- Seals a motor's power lead where it enters a plastic cap, and keeps liquid resin in while the cap is filled.
- Datum: outer face of the cap's front wall, on the lead's axis; z runs into the cap.
- Wall: 1.6 mm thick, with a 9 mm round hole.
- Lead: 7 mm round jacket, which may be bent sideways outside.
- A crimped ferrule starts at z 4.0.
- The motor's flat side lies 5.8 mm below the axis.
- It must stay in the hole by itself until the resin has set.
- Outside the motor: oil mist and water jets (IP55).
- Volume: 20,000 a year.

Oil mist and a squeezed fit ask for nitrile rubber, pressed in a mould.

The neck is 9.4 mm across in a 9 mm hole, over a 7 mm bore. Its 1.2 mm wall is squeezed to 1.0 mm between hole and jacket, about 17%, which holds back both resin and water.

To stay put before the resin sets, it snaps in. A bead of 10.1 mm sits behind the wall and tapers to 9 mm at the tip to start it into the hole. The neck is 1.85 mm long, so the bead clears the 1.6 mm wall. The bush ends at z 3.6, ahead of the ferrule.

Outside, a rounded flange 1.5 mm thick stops it and cushions the bending lead. At 11.2 mm across it passes the motor's side with 0.2 mm.

CAD program (CadQuery, mm):

```python
"""Power bush. A grommet that snaps into the cap's front wall; z runs into the cap."""

import cadquery as cq

CAP_WALL = 1.6
POWER_D = 7
POWER_BUSH_D = 9

BUSH_NECK, BUSH_L = POWER_BUSH_D / 2 + 0.2, CAP_WALL + 2

bore, neck, wall = POWER_D / 2, BUSH_NECK, CAP_WALL + 0.25

# Half of a round piece, as (radius, z).
bush = (
    cq.Workplane("XZ")
    .moveTo(bore, -1.5)
    .lineTo(neck + 0.9 - 0.6, -1.5)
    .tangentArcPoint((0.6, 0.6), relative=True)
    .lineTo(neck + 0.9, 0)
    .lineTo(neck, 0)
    .lineTo(neck, wall)
    .lineTo(neck + 0.35, wall)
    .lineTo(neck - 0.2, BUSH_L)
    .lineTo(bore, BUSH_L)
    .close()
    .revolve(360, (0, 0, 0), (0, 1, 0))
)

result = bush
```
